- Closes a service opening in the end of an indoor vehicle; behind it is a circuit board.
- The outer panel is 3 mm steel with an opening of 248 × 164 mm, corner radius 16. The cover should lie flush in it with an even gap of about 2 mm.
- Behind the panel is a 5 mm steel frame, which can take threads. Its own opening is 220 wide and 122 high, on the same centre.
- It is opened a few times a year with a hand tool, and must not rattle.
- No load but a knock or a leaning hand.
- The outside is seen, and matches the painted body.

The frame behind gives the cover something to lie on, so it can be a plain flat sheet. I cut it by laser from 3 mm S235, as thick as the panel, and so it comes flush without bends or spacers.

It is 244 × 160 mm with 14 mm corner radii, which leaves 2 mm all round, corners included. The frame shows 19 mm of land above and below its opening once the gap is taken off, so the screws go there: three along the top and three along the bottom, 71 mm from the centre line and 98 mm apart. They sit 9 mm from the cover's edge and 10 mm from the frame's opening.

The middle pair keeps the long edges from drumming. The holes are 4.5 mm for M4, whose play lets the gap be evened out by eye. The sheet is powder coated to match the body.

The model, in FreeCAD:

```python
"""Centre cover."""

import FreeCAD as App
import Part
from FreeCAD import Vector

CLEARANCE = {3: 3.4, 4: 4.5, 5: 5.5, 6: 6.6, 8: 9, 10: 11, 12: 13.5, 16: 17.5, 20: 22}
SKIN = 3


def grid(dx, dy, x=0, y=0):
    """The corners of a rectangle about (x, y); two points if dx or dy is 0."""
    return list(dict.fromkeys((x + i * dx / 2, y + j * dy / 2) for j in (-1, 1) for i in (-1, 1)))


PANEL_R = 14
COVER_W = 244
COVER_H = 160
COVER_HOLES = grid(196, 142) + grid(0, 142)


def holes(d, points):
    """Round holes through the skin."""
    return [Part.makeCylinder(d / 2, SKIN + 2, Vector(x, y, -1)) for x, y in points]


def make_centre_cover():
    cover = Part.makeBox(COVER_W, COVER_H, SKIN, Vector(-COVER_W / 2, -COVER_H / 2, 0))
    corners = [
        e
        for e in cover.Edges
        if e.BoundBox.ZLength > SKIN / 2
    ]
    cover = cover.makeFillet(PANEL_R, corners)
    return cover.cut(holes(CLEARANCE[4], COVER_HOLES))


result = make_centre_cover()
Part.show(result)
```
